Nut for the tightening screw of a hand-operated pipe clamp. It sits across the swinging jaw and must turn there as the jaw tilts.

- Jaw: plastic, about 22.4 mm wide, with a plain cross bore of 8.2 mm. A slot about 7.4 mm wide in its middle lets the screw through.
- Screw: M5 × 0.8, stainless steel 304, crossing the bore's axis at right angles at mid-width.
- Spring: 6.7 mm outside diameter, round the screw. It pushes on the nut from the screw head's side and needs a flat seat 3.3 mm from the bore's axis.
- Pull: up to 1,500 N, at 1.5 N m on the knob.
- The assembler has to line the thread up with the screw from the side of the jaw.
- Damp, sometimes outdoors; no rust stains.
- 20,000 a year.

A round cross pin serves as nut and pivot in one. At 8 mm across and 22.2 mm long it ends just inside the jaw's sides. Outside the slot it bears on about 14.8 × 8 = 118 mm² of plastic, so 1,500 N makes only 13 MPa.

It is turned from bar and cross-drilled. Stainless steel 420 can be hardened, but would miss the demand for no rust stains: with only about 13% chromium it spots in damp outdoor air, even when hardened. So the bar is stainless steel 17-4 PH, bought already aged to at least 35 HRC, which resists rust about as well as 304. It is harder than the 304 screw, so its thread wears less. Beside the thread the pull bends the pin to about 750 N × 5.9 mm / 8.6 mm³ = 515 MPa, roughly half that steel's yield strength. The thread must be greased, as this pair can still seize when dry.

A spot face 7 mm across, 3.3 mm from the axis, seats the spring squarely. From there the thread runs 7.3 mm to the far side, about nine turns, ample for M5.

Inside the bore nobody can see where the thread points. A slot 1 mm wide and deep in one end takes a screwdriver blade, which turns the pin until the screw enters. Chamfers of 0.4 mm ease it into the bore.

The model, in build123d:

```python
"""Short nut pin, of stainless steel 17-4 PH aged to at least 35 HRC."""

import math
from build123d import *

standing = (Align.CENTER, Align.CENTER, Align.MIN)
cross_d = 8
short_pin = 22.2
spot_d = 7
spring_seat, pin_slot = 3.3, (1, 1)  # on the cross pins: a spot face for the spring, and a slot in one end to clock them by, width and depth
screw_d = 5


def upright(x, y, z, way=1):
    return Plane((x, y, z), x_dir=(1, 0, 0), z_dir=(0, way, 0))


def turned(points):
    """A solid of revolution about Z, from (r, z) corners."""
    with BuildPart() as body:
        with BuildSketch(Plane.XZ):
            Polygon(*points, align=None)
        revolve(axis=Axis.Z)
    return body.part


def cross_pin(length, hole, *spots):
    """Lies along Z; the clamp screw crosses it along Y."""
    r, end = cross_d / 2, length / 2
    with BuildPart() as pin:
        add(turned([(0, -end), (r - 0.4, -end), (r, 0.4 - end), (r, end - 0.4), (r - 0.4, end), (0, end)]))
        with Locations(upright(0, 0, 0)):
            Cylinder(hole / 2, cross_d, mode=Mode.SUBTRACT)
        with Locations(*(upright(0, y, 0, math.copysign(1, y)) for y in spots)):
            Cylinder(spot_d / 2, 2, align=standing, mode=Mode.SUBTRACT)
        with Locations((0, 0, -end)):
            Box(cross_d, *pin_slot, align=standing, mode=Mode.SUBTRACT)
    return pin.part


result = cross_pin(short_pin, screw_d, -spring_seat)
```
